A household robot needs a hood over its left drive wheel that keeps floor dirt out of the hull; 100,000 a year. From the robot's middle on the floor (x left, y rearward, z up), it stands on the chassis at z 15, where collars of 6.15 mm bore and 2.9 × 9.5 mm tapping screws from below wait at (137, 8) and (124, 44). The raised tyre is 68 × 18 mm, centred at (120, 0, 34). Its swing arm fills x 92.4 to 110.4, and only a 14.4 mm boss round the axle reaches x 114. The arm comes from the front at up to z 64, is down to z 57.8 at y -4, and ends at y 24.4. The arm's stop, at x 92.4 to 95.4 and y ±3, must meet a roof at z 58 with up to 26 N. A 6.4 mm spring runs along x 101, z 68, and pulls forward with 9.5 N on an anchor at y 24. Neighbours leave x from 89, y from -39, and z up to 73.5.

The hood has to clear a tall wheel and a lower arm, and a spring must pass above the arm. That gives a stepped box: a high part over the tyre with its inner roof at 69.2 mm, 1.2 mm above the rubber, and a low part whose roof is the arm's stop at 58 mm. The spring lies in the step. The stop lands within 4 mm of the inner wall, so its 26 N goes into that wall and not into the middle of the roof.

It is injection moulded in ABS with walls of about 2 mm. The front is open for the arm, and the edges of that opening lean 3.5° so that the mould's halves can shut on them. A level top at z 66.7 would let dirt into the hull, because the arm falls away under it and leaves a slot 3 to 9 mm high beside the tyre. So that edge slopes with the arm, from z 65 at the front to z 59 at y -4. The gap is then 1 to 1.6 mm with the arm at its stop, from where it can only swing down. Two 6 mm bosses fit the collars, each tied to the wall by a rib.

The spring's eye hooks over a 4.5 mm post on the low roof. At its foot, 8 mm below the pull, the stress is 9.5 × 8 / 8.9 = 8.5 MPa.

The part in CadQuery (millimetres):

```python
"""Left wheel housing."""

import cadquery as cq

WALL = 2
DRAFT = 0.6
BOSS = 6
PILOT = 2.3
CORNER, ROOT = 1, 0.6  # inside radii: between walls, and at the foot of ribs or where room is short
SHUT = 3.5  # lean of the edges along which a mould's halves shut on each other
DECK_Z = 78
PANEL = 2.5
SHELL_Z = DECK_Z - PANEL
CEILING_Z = SHELL_Z - WALL
SEAT_Z = 15
TUB_Z = 26
ARM_X = 92.4
HOOD, HOOD_Z, ROOF_Z, HOOD_SCREWS = (106, 132.6, -38.7, 39.7), 71.2, 58, [(137, 8), (124, 44)]
CHEEK_X = 89.2
SPRING_X = 101
SPRING_POST_Y = 24
HOOK_D = 4.2


def prism(x0, x1, y0, y1, top, draft=DRAFT):
    """A rectangular block, true to size at SEAT_Z, drawn in by the draft on its way up."""
    return (
        cq.Workplane("XY", origin=((x0 + x1) / 2, (y0 + y1) / 2, SEAT_Z))
        .rect(x1 - x0, y1 - y0)
        .extrude(top - SEAT_Z, taper=draft)
    )


def hood(x0, x1, y0, y1, top, back, corner):
    """A block on the chassis, with a round back and rounded corners."""
    block = prism(x0, x1, y0, y1, top).edges(">Z").edges(">Y").fillet(back)
    front = block.edges(">Z").edges("<Y")
    return block.faces("<X or >X").edges("not <Z").add(front).fillet(corner)


def arm_way():
    """The way for the arm, whose edges lean for the mould. In the walls beside the tyre its top slopes with the arm, to keep dirt out."""
    way = prism(CHEEK_X - 6, ARM_X + 21.6, HOOD[2] - 6, -0.7, HOOD_Z - 4.5, SHUT)
    apron = (  # what stays of those walls, in (y, z)
        cq.Workplane("YZ", origin=(HOOD[0] + 0.4, 0, 0))
        .polyline([(HOOD[2], 65), (-3, 58.8), (-3, HOOD_Z), (HOOD[2], HOOD_Z)])
        .close()
        .extrude(ARM_X + 22 - (HOOD[0] + 0.4))
    )
    return way.cut(apron)


def make_left_wheel_housing():
    x0, x1, y0, y1 = HOOD
    inner = ARM_X - 1
    side, rear = HOOD_SCREWS
    screws = cq.Workplane("XY", origin=(0, 0, SEAT_Z)).pushPoints(HOOD_SCREWS)

    housing = hood(x0, x1, y0, y1, HOOD_Z, 20, CORNER + WALL).union(
        hood(CHEEK_X, x0 + 5, -10, y1, ROOF_Z + WALL, 8, ROOT + WALL)
    )
    # the foot of the tall block's wall on the low roof
    foot = cq.selectors.NearestToPointSelector((x0 + 0.5, 12, ROOF_Z + WALL))
    housing = housing.edges(foot).fillet(CORNER)

    housing = (
        housing
        .cut(hood(x0 + WALL, x1 - WALL, y0 + WALL, y1 - WALL, HOOD_Z - WALL, 18, CORNER))
        .cut(hood(inner, x0 + 5, -12, y1 - WALL, ROOF_Z, 6, ROOT))
        .cut(arm_way())
    )

    # screw bosses, their ribs, and pilot holes with a lead-in at their mouth
    housing = (
        housing
        .union(screws.circle(BOSS / 2).extrude(TUB_Z - SEAT_Z, taper=DRAFT))
        .union(prism(x1 - 1, side[0], side[1] - WALL / 2, side[1] + WALL / 2, TUB_Z - 1))
        .union(prism(rear[0] - WALL / 2, rear[0] + WALL / 2, y1 - 1, rear[1], TUB_Z - 1))
        .cut(screws.circle(PILOT / 2).extrude(TUB_Z - SEAT_Z, taper=DRAFT))
        .cut(screws.circle((PILOT + 0.8) / 2).extrude(0.5, taper=40))
    )

    # for the spring's eye
    post = (
        cq.Workplane("XY", origin=(SPRING_X, SPRING_POST_Y, ROOF_Z + WALL))
        .circle((HOOK_D + 0.3) / 2)
        .extrude(CEILING_Z - 0.5 - (ROOF_Z + WALL), taper=DRAFT)
    )
    return housing.union(post)


result = make_left_wheel_housing()
```
